- Two of these hold a water-jet pipe above the front of a dredging hood, 293 mm either side of the pipe's middle. 120 a year.
- Datum: where the rear face of the hood's upturned lip meets its flat top; u aft, w up.
- The lip leans forward and ends at (-10, 32). The bracket must reach over it without touching.
- Pipe: steel, 38.1 mm outside, centre at (-15, 88), running across the hood.
- One bracket of the pair also carries an M12 lashing eye above the pipe, for transport. Both are to be the same piece.
- Lashing pull: 2 kN fore and aft. The jets' recoil is about 14 N per nozzle.
- Sludge, grit and knocks.

Lashing sets the size here, since three jets together push with only some 42 N.

Each bracket is a flat plate of 6.35 mm S235, laser cut and set on edge across the pipe. It needs no bend, and the same piece serves both sides. The foot is 80 mm long and starts 20 mm behind the lip; the plate then leans forward and clears the lip's top by about 8 mm.

A 38.5 mm hole lets the pipe slide through before it is welded. The M12 hole for the eye sits 47 mm above the pipe's centre, with 22 mm of metal between the two holes and 12 mm above.

A pull of 2 kN at the eye, 135 mm above the hood, gives 270 N m at the foot. In the plate's own plane that is 270,000 / (6.35 × 80² / 6) = 40 MPa. The eye stands beside the plate, and the welded pipe helps to carry the twist.

CAD program (CadQuery, mm):

```python
"""Jet bracket, in side view: x runs aft and y up. The brief's datum lies at (-140, 152)."""

import math
import cadquery as cq

T6 = 6.35
HOOD_TOP = 152
JET_UW = (-155, 240)
JET_PIPE_D = 38.1
EYE_UW = (-150, 287)
JET_BRACKET_T = T6
JET_BRACKET = [(-120, HOOD_TOP), (-40, HOOD_TOP), (-40, 178, 10), (-92, 262, 40), (-116, 309, 25), (-184, 302, 30), (-214, 245, 40), (-192, 203, 30), (-128, 187, 12)]


def outline(points):
    """A closed outline through corners (x, y) or (x, y, radius); the first corner is sharp."""
    wp = cq.Workplane("XY").moveTo(*points[0][:2])
    for a, b, c in zip(points, points[1:], points[2:] + points[:1]):
        at = cq.Vector(*b[:2])
        if len(b) == 2:
            wp = wp.lineTo(at.x, at.y)
            continue
        r = b[2]
        back = (cq.Vector(*a[:2]) - at).normalized()
        on = (cq.Vector(*c[:2]) - at).normalized()
        half = back.getAngle(on) / 2
        reach = r / math.tan(half)
        start = at + back * reach
        mid = at + (back + on).normalized() * (r / math.sin(half) - r)
        end = at + on * reach
        wp = wp.lineTo(start.x, start.y).threePointArc((mid.x, mid.y), (end.x, end.y))
    return wp.close()


bracket = (
    outline(JET_BRACKET)
    .pushPoints([JET_UW])
    .circle((JET_PIPE_D + 0.4) / 2)
    .pushPoints([EYE_UW])
    .circle(12 / 2)
    .extrude(JET_BRACKET_T)
)

result = bracket
```
